On the arbor of a toy's spring motor, a thin spring click has to be held flat so that only its two arms can flex, and this part does that job, 100,000 times a year. The arbor's seat is 5.2 mm in diameter with a flat 1 mm off its axis; from the click's face, the mainspring's coils begin 0.8 mm away, and what keeps the part on the seat needs 0.2 mm of that. Between its two arms the click's hub is 7.2 mm across, and the arms start 4.4 mm from the axis; when they slip they push outward along the axis with 1.3 N each, and the part must turn with the arbor, in light oil.

The space decides the thickness. Of the 0.8 mm before the spring, 0.2 mm goes to the lip that is staked from the arbor's seat, which leaves a washer of 0.6 mm.

Its diameter is 7.8 mm. That covers the click's 7.2 mm hub to its edge, yet stays 0.5 mm inside the arms, so they flex over their full length.

The hole is 5.25 mm with a flat 1.025 mm off centre. It slides on freely but cannot turn, so it never rubs the click or works at the staked lip. The load, 2 × 1.3 = 2.6 N along the axis, is small for that lip.

It is brass C260, with hole and rim cut in one stroke and the edges tumbled.

The part in FreeCAD (millimetres):

```python
"""Arbor sleeve. Staked on its seat, it clamps the click beside the main wheel."""

import math

import FreeCAD as App
import Part
from FreeCAD import Vector

PIVOT_PLAY = 0.05
CLICK_SEAT_D = 5.2
ARBOR_FLAT = 1
SLEEVE_D, SLEEVE_L = 7.8, 0.6


def keyed_hole():
    r = (CLICK_SEAT_D + PIVOT_PLAY) / 2
    y = -(ARBOR_FLAT + PIVOT_PLAY / 2)
    x = math.sqrt(r**2 - y**2)
    left, right = Vector(-x, y, 0), Vector(x, y, 0)
    arc = Part.Arc(right, Vector(0, r, 0), left).toShape()
    flat = Part.LineSegment(left, right).toShape()
    return Part.Face(Part.Wire([arc, flat]))


sleeve = Part.makeCylinder(SLEEVE_D / 2, SLEEVE_L)
sleeve = sleeve.cut(keyed_hole().extrude(Vector(0, 0, SLEEVE_L)))

result = sleeve
Part.show(result)
```
